This arm carries one finger of a soft gripper from a central hub; positions are radius from the hub's axis and height above its lower face. The hub offers a groove 0.2 mm wider than the arm's sheet as measured, so 8.2 mm for a true 8, with its floor at radius 11, closed at height 16.5, and M2.5 threads at heights 5.5 and 13.5, while a 3 mm plate, cemented to the arm and with a slot as wide and as high as the groove, lies on the hub's flat from radius 12 to 15, up to height 19. The finger hangs from a 3 mm plate that slopes down and outward at 35° to the vertical, with a 3.8 × 8.3 mm opening centred on its outer face at radius 25.2, height −15.4, and its upper edge 4 mm up the slope from there; a knock of 50 N may strike at radius 23.5, height −18.4, and 30 arms are needed a year.

All the interfaces lie in one plane, so the arm is a flat profile, laser-cut from 8 mm acrylic. Foot, knee and strut are one piece, with no joint at the bend.

- The foot fills the groove, which sets the arm's angle. Above 16.5 mm the arm steps back to radius 15, where it lies on the slotted plate's outer face and is cemented to it.
- A tenon 3.5 × 8 mm enters the sloping plate with 0.3 mm of play for cement, and the arm hooks 1 mm over the plate's upper edge.
- Cast sheet sold as 8 mm can be 1.2 mm thicker or thinner, and an opening of 8.3 mm takes only 0.3 mm more. Measure the sheet before cutting; the sloping plate's designer is asked to make the opening 0.3 mm wider than it, which is 7.1 to 9.5 mm. The step's radius is likewise 12 mm plus the slotted plate's measured thickness: cast 3 mm sheet can be 0.7 mm thicker, and a step fixed at radius 15 would then hold the foot that far off the groove's floor. The program takes the two measurements as `ARM_T` and `NECK_PLATE_T`; the sizes given here are for a true 8 and a true 3 mm.
- The screw holes go through the arm's edge, so they are milled: 2.9 mm, with a 5 mm counterbore 3 mm deep that sinks the heads.
- The knee has an 8 mm radius to spread the stress.

The weak section is at the lower screw: 50 N × 23.9 mm = 1.19 N m gives about 32 MPa in a true 8 mm sheet and about 49 in one of 6.8 mm, the thinnest to expect, against 65 for cast sheet. The arm is annealed after cutting, since cement crazes acrylic that holds cutting stress.

The part in build123d (millimetres):

```python
"""Carrier arm. Foot, knee and strut in one. x points out from the hub's axis and y up from its lower face."""

from build123d import *

CORE_T = 10.6
ROOT_PAD_T = 2.6
SEAT_R, SEAT_Z, SPLAY = 18.8, 75, 35
PLATE_T = 3
NECK_PLATE_T, ARM_T = 3, 8  # the slotted plate and the arm's sheet: enter both as measured before cutting
STANDOFF_L = 12
SQUEEZE = (CORE_T + ROOT_PAD_T - STANDOFF_L) / 2  # the finger's soft root is clamped between two plates, and each presses it in by this, 9% in all
SEAT_X0, SEAT_X1 = -11.5, -3.2
TENON_X, TENON_L, TENON_PLAY = -7.5, 3.5, 0.3  # two-part acrylic cement fills the play
STRUT_Z0, STRUT_Z1, HEEL_Z, KNEE_Z, KNEE_R = 12, 17, 2, 0.5, 8
HUB_Z, HUB_H, HUB_FACE = 104, 19, 12
GROOVE_R = 11
GROOVE_H = 16.5
ARM_R = 19
ARM_CORNER = 2.5
HUB_SCREW_Z = (5.5, 13.5)
HUB_SCREW_HOLE = 2.9
HUB_SCREW_BORE = 5
HUB_SCREW_GRIP = 5
SEAT_PLATE_Z = CORE_T - SQUEEZE
LEAD_IN = 0.5
SEAT = Pos(SEAT_R, 0, SEAT_Z - HUB_Z) * Rot(0, 90 - SPLAY, 0)

def on_seat(x, z):
    point = (SEAT * Pos(x, 0, z)).position
    return point.X, point.Z

lip = HUB_FACE + NECK_PLATE_T
lap, tenon0, tenon1 = SEAT_PLATE_Z + PLATE_T, TENON_X - TENON_L / 2, TENON_X + TENON_L / 2
toe = [(SEAT_X0 - TENON_PLAY, STRUT_Z0), (SEAT_X0 - TENON_PLAY, lap), (tenon0, lap), (tenon0, CORE_T), (tenon1, CORE_T),
       (tenon1, lap), (SEAT_X1, lap), (SEAT_X1, STRUT_Z1), (SEAT_X0, STRUT_Z1)]
with BuildPart() as p:
    with BuildSketch() as s:
        Polygon((ARM_R, HUB_H), (lip, HUB_H), (lip, GROOVE_H), (GROOVE_R, GROOVE_H), (GROOVE_R, HEEL_Z),
                *[on_seat(*q) for q in toe], (ARM_R, KNEE_Z), align=None)
        for corner, radius in (((ARM_R, HUB_H), ARM_CORNER), (on_seat(SEAT_X1, STRUT_Z1), ARM_CORNER), ((ARM_R, KNEE_Z), KNEE_R),
                               ((GROOVE_R, GROOVE_H), LEAD_IN)):
            fillet(s.vertices().sort_by_distance((*corner, 0))[0], radius)
    extrude(amount=ARM_T / 2, both=True)
    with Locations(*[Plane.YZ.offset(ARM_R).location * Pos(z, 0, 0) for z in HUB_SCREW_Z]):
        CounterBoreHole(HUB_SCREW_HOLE / 2, HUB_SCREW_BORE / 2, ARM_R - GROOVE_R - HUB_SCREW_GRIP, ARM_R - GROOVE_R)

result = p.part
```
